The bracket bolts on a carbon foot blade and hinges it to a prosthetic ankle. Datum: its flat sole, below the pivot; x back, z up, y right.

- Pivot: 10 mm pin at z 19.5, between bush flanges at y −14.05 and 8.05. The pin must turn with the foot; it has a flat underneath at y −3. The ankle frame closes the gap 15 mm above the pivot.
- Strut: 6 mm pin, 31.4 long, at x 48, z 11, to be kept endwise. The strut's eye is 10 wide and 14.6 across, and swings about 28 degrees in the bracket as the foot tilts. From 8.1 mm off the pin's axis the strut is 14.6 round, too wide for the eye's gap, so the ears must end below that.
- Blade: 7 mm thick, with 9 mm holes at x 12 and 29, bolted from below.
- Shell: inside at y ±22.5. Beside the spine, shell and ankle frame reach down round the pivot, to 12 mm from its axis; the shell's notch for the spine runs from y −14.5 to 8.5.

The wearer's 1,226 N acts 124 mm ahead of the pivot; the strut then pulls with 3.3 kN. Wet shoes. 300 a year.

The load comes in at the toe and goes out through two pins, so the bores must keep their places under 152 N m. One milled piece of 7075-T6 does it, anodised against wet shoes.

A 22 mm wide spine rises to the pivot and fills the space between the flanges, with 0.05 mm on each side. Its crown is bevelled to slip in between them. An M5 set screw from the sole bears on the pin's flat.

At the rear a 10.4 mm gap takes the strut's eye. The ears beside it hold about 10.5 mm of pin each: 3,300 / (2 × 10.5 × 6) = 26 MPa. The heads of two M3 screws keep the pin in.

The blade hangs on two tapped M8 holes in line. It pries about the front of the sole, so the rear bolt sees roughly 3.4 kN. At the front the sole curves up from the blade, which lets the blade bend over a round instead of an edge.

CAD program (build123d, mm):

```python
"""Foot bracket."""

from build123d import *

RIGHT = (0, 1, 0)
LEAD_IN = 0.4
INSIDE_R = 3.2  # inside corners left by the 6 mm cutter
PIVOT_H, EAR_AT, EAR_R = 19.5, (48, 11), 8
BRACKET_HALF, BOSS_Y, BOSS_R, FLANGE_H = 17.5, (-14, 8), 8.5, 4.5
NOSE, NOSE_LEDGE, NOSE_LIFT, NOSE_R, EYE_SLOT = [(-19, 2.5), (-13.3, 19)], (-8.8, 19.5), -9, 17, 39  # the sole lifts off the blade toward the nose
ROOT_BOLTS = (12, 29)
BOSS_LEAD_IN, EYE_FLARE = 1.5, 52.5  # lead-ins on the crown of the boss, and at the mouth of the gap for the eye
PIN_D = 6
PIVOT_D = 10
KEEPER_AT, KEEPER_SEAT, KEEPER_HOLE = (EAR_AT[0], EAR_AT[1] - 5.1), BRACKET_HALF - 1.7, 8.5  # the heads of two screws keep the lower pin
EYE_BUSH_L = 10
EYE_HALF = EYE_BUSH_L / 2
EAR_Y = EYE_HALF + 0.2


def side(y):
    """The plane of the side view at y: a sketch's x is x, and its y is z."""
    return Plane.XZ.offset(-y)


def front(x):
    """The plane of the front view at x: a sketch's x is y, and its y is z."""
    return Plane.YZ.offset(x)


def outline(points, grow=0):
    """A polygon; a third number rounds that corner."""
    corners = [p[:2] for p in points]
    clockwise = sum(a[0] * b[1] - b[0] * a[1] for a, b in zip(corners, corners[1:] + corners[:1])) < 0
    with BuildSketch() as sketch:
        Polygon(*(corners[::-1] if clockwise else corners), align=None)
        for x, y, *radius in points:
            if radius:
                fillet(sketch.vertices().sort_by_distance((x, y, 0))[0], radius[0])
        if grow:
            offset(amount=grow)
    return sketch.sketch


def symmetric(half):
    """An outline from its half above the x axis."""
    return outline([(x, -y, *r) for x, y, *r in half] + half[::-1])


def disc(diameter, *places):
    with BuildSketch() as sketch:
        with Locations(*(places or [(0, 0)])):
            Circle(diameter / 2)
    return sketch.sketch


def half_section(profile):
    """The section of a turned piece from (diameter, z) points; a third number is the radius of the arc that ends there."""
    with BuildSketch(Plane.XZ) as sketch:
        with BuildLine():
            for a, b in zip(profile[-1:] + profile[:-1], profile):
                ends = (a[0] / 2, a[1]), (b[0] / 2, b[1])
                RadiusArc(*ends, b[2]) if len(b) > 2 else Line(*ends)
        make_face()
    return sketch.sketch


def mouth(d, size=LEAD_IN):
    """The chamfer at the mouth of a hole that goes down from z = 0."""
    with BuildPart() as cutter:
        revolve(half_section([(0, -size), (d, -size), (d + 2 * size, 0), (0, 0)]), Axis.Z)
    return cutter.part


def facing(at, way):
    """A place whose z points that way."""
    return Plane(at, z_dir=way).location


BOSS_MIDDLE = sum(BOSS_Y) / 2
BRACKET_END = EAR_AT[0] + EAR_R


def bracket_outline(spine):
    """Side view of the bracket: the full width, or with the spine that rises to the pivot."""
    peak, toe = (BRACKET_END + 1.5, EAR_AT[1] + EAR_R + 3), (0, FLANGE_H)
    on = lambda a, b, h: (a[0] + (b[0] - a[0]) * (h - a[1]) / (b[1] - a[1]), h)
    back = [(*on(toe, peak, 13.5), 12), (-5.3, PIVOT_H + 12, BOSS_R), (*NOSE_LEDGE, INSIDE_R), (*NOSE[1], 1)] if spine else [(*toe, 20), on(*NOSE, FLANGE_H)]
    return outline([NOSE[0], (NOSE_LIFT, 0, 20), (BRACKET_END - 3, 0, 1), (*peak, EAR_R), *back])


def bracket_plan():
    return symmetric([(NOSE[0][0] - 1, BRACKET_HALF, NOSE_R), (70, BRACKET_HALF)])


def eye_gap():
    return symmetric([(EYE_SLOT, EAR_Y, INSIDE_R), (EYE_FLARE, EAR_Y), (BRACKET_END + 10, EAR_Y + 4, INSIDE_R)])


BOSS_CROWN = PIVOT_H + BOSS_R - BOSS_LEAD_IN


def boss_bevel(hand):
    """The lead-in on one side of the boss's crown, seen from the front."""
    y = BOSS_Y[hand > 0]
    return outline([(y, BOSS_CROWN), (y, BOSS_CROWN + 4), (y - hand * 4, BOSS_CROWN + 4)])


with BuildPart() as bracket:
    extrude(side(0) * bracket_outline(False), BRACKET_HALF, both=True)
    extrude(side(BOSS_Y[0]) * bracket_outline(True), BOSS_Y[1] - BOSS_Y[0], dir=RIGHT)
    extrude(bracket_plan(), 40, mode=Mode.INTERSECT)
    extrude(eye_gap(), 40, mode=Mode.SUBTRACT)
    extrude(side(0) * disc(PIVOT_D, (0, PIVOT_H)), BRACKET_HALF, both=True, mode=Mode.SUBTRACT)
    extrude(side(0) * disc(PIN_D, EAR_AT), BRACKET_HALF, both=True, mode=Mode.SUBTRACT)
    extrude(disc(8, *[(t, 0) for t in ROOT_BOLTS]), 40, mode=Mode.SUBTRACT)
    extrude(disc(5, (0, BOSS_MIDDLE)), PIVOT_H, mode=Mode.SUBTRACT)
    for hand in (-1, 1):
        extrude(front(0) * boss_bevel(hand), BOSS_R + 5, both=True, mode=Mode.SUBTRACT)
        for d, x, y, z in ((PIVOT_D, 0, BOSS_Y[hand > 0], PIVOT_H), (PIN_D, EAR_AT[0], hand * BRACKET_HALF, EAR_AT[1])):
            add(facing((x, y, z), (0, hand, 0)) * mouth(d), mode=Mode.SUBTRACT)
        extrude(side(hand * KEEPER_SEAT) * disc(6, KEEPER_AT), 5, dir=(0, hand, 0), mode=Mode.SUBTRACT)
        extrude(side(hand * KEEPER_SEAT) * disc(3, KEEPER_AT), KEEPER_HOLE, dir=(0, -hand, 0), mode=Mode.SUBTRACT)

result = bracket.part
```
